Inside a reusable surgical instrument, this spindle turns rope drums that steer the tip. Heights count from the instrument's underside. The spindle runs in two ball bearings: 12 x 18 x 4 mm at 1 to 5 mm, and 4 x 8 x 3 mm at 68.5 to 71.5. Between them two drums with 6 mm bores are clamped by set screws at any angle. Below, a spring-loaded plastic disc drives it through a cross slot, 3.1 mm wide at the mouth and 1.6 deep, whose flanks taper by 8° each; its face stays 0.4 mm under the instrument. Torque peaks at 0.5 N m, when a rope pulls 106 N near mid-height. It must not shift endways, and it goes through washer and autoclave. Eighty are needed a year.

Both bearings and the drums share one axis, so this is a turned part, with only its driving blade milled. Stainless 303 cuts cleanly and stands the washer.

A 12 mm journal fills the lower bearing, and a 14 mm flange rests on its inner ring. The stem steps down from 6 to 4 mm right under the upper bearing. Held between these two shoulders, the spindle cannot slide.

The stem is just under 6 mm, so the drums slip on and turn freely until they are clamped. With 106 N near the middle of the 67 mm between bearings, it bends with 1.8 N m, or about 85 MPa, which 303 bears easily.

The blade is 3.2 mm wide at its root and 1.6 mm high, with the slot's 8° taper. Its flanks wedge before the faces touch, so the spring takes out all play. The whole spindle is 73.6 mm long.

The model, in CadQuery:

```python
"""Capstan. It stands between two ball bearings, and does not slide. Here z counts from 13 mm below the instrument's underside, which is at TOOL_Z."""

import math
import cadquery as cq

SLIP = 0.03
DISC_D = 16
BLADE_W = 3.2
BLADE_H = 1.6
BLADE_TAPER = 8
TOOL_Z = 13
TOOL_FLOOR = 18
FRAME_Z = 81.5
FRAME_T = 4
JOURNAL_D, CAPSTAN_STEM, CAPSTAN_TIP = 12, 6, 4


def blade_half(depth):
    return BLADE_W / 2 - depth * math.tan(math.radians(BLADE_TAPER))


def wedge(root, depth):
    return (
        cq.Workplane("YZ")
        .polyline([(-blade_half(depth), root - depth), (blade_half(depth), root - depth), (BLADE_W / 2, root), (-BLADE_W / 2, root)])
        .close()
        .extrude(DISC_D, both=True)
    )


def drive_blade(root):
    """All but a blade, under the level of its root."""
    waste = cq.Workplane("XY", origin=(0, 0, root - BLADE_H)).box(2 * DISC_D, 2 * DISC_D, BLADE_H, centered=(True, True, False))
    return waste.cut(wedge(root, BLADE_H))


low, journal, stem, tip, top = TOOL_Z - BLADE_H, JOURNAL_D / 2, (CAPSTAN_STEM - SLIP) / 2, CAPSTAN_TIP / 2, FRAME_Z + FRAME_T - 0.5
lead = 0.2

# Half section as (radius, z). Outside corners get a lead-in chamfer.
capstan = (
    cq.Workplane("XZ")
    .polyline([
        (0, low),
        (journal - lead, low), (journal, low + lead),
        (journal, TOOL_FLOOR),
        (7 - lead, TOOL_FLOOR), (7, TOOL_FLOOR + lead),
        (7, TOOL_FLOOR + 1 - lead), (7 - lead, TOOL_FLOOR + 1),
        (stem, TOOL_FLOOR + 1),
        (stem, FRAME_Z - lead), (stem - lead, FRAME_Z),
        (tip, FRAME_Z),
        (tip, top - lead), (tip - lead, top),
        (0, top),
    ])
    .close()
    .revolve(360, (0, 0, 0), (0, 1, 0))
    .cut(drive_blade(TOOL_Z))
)

result = capstan
```
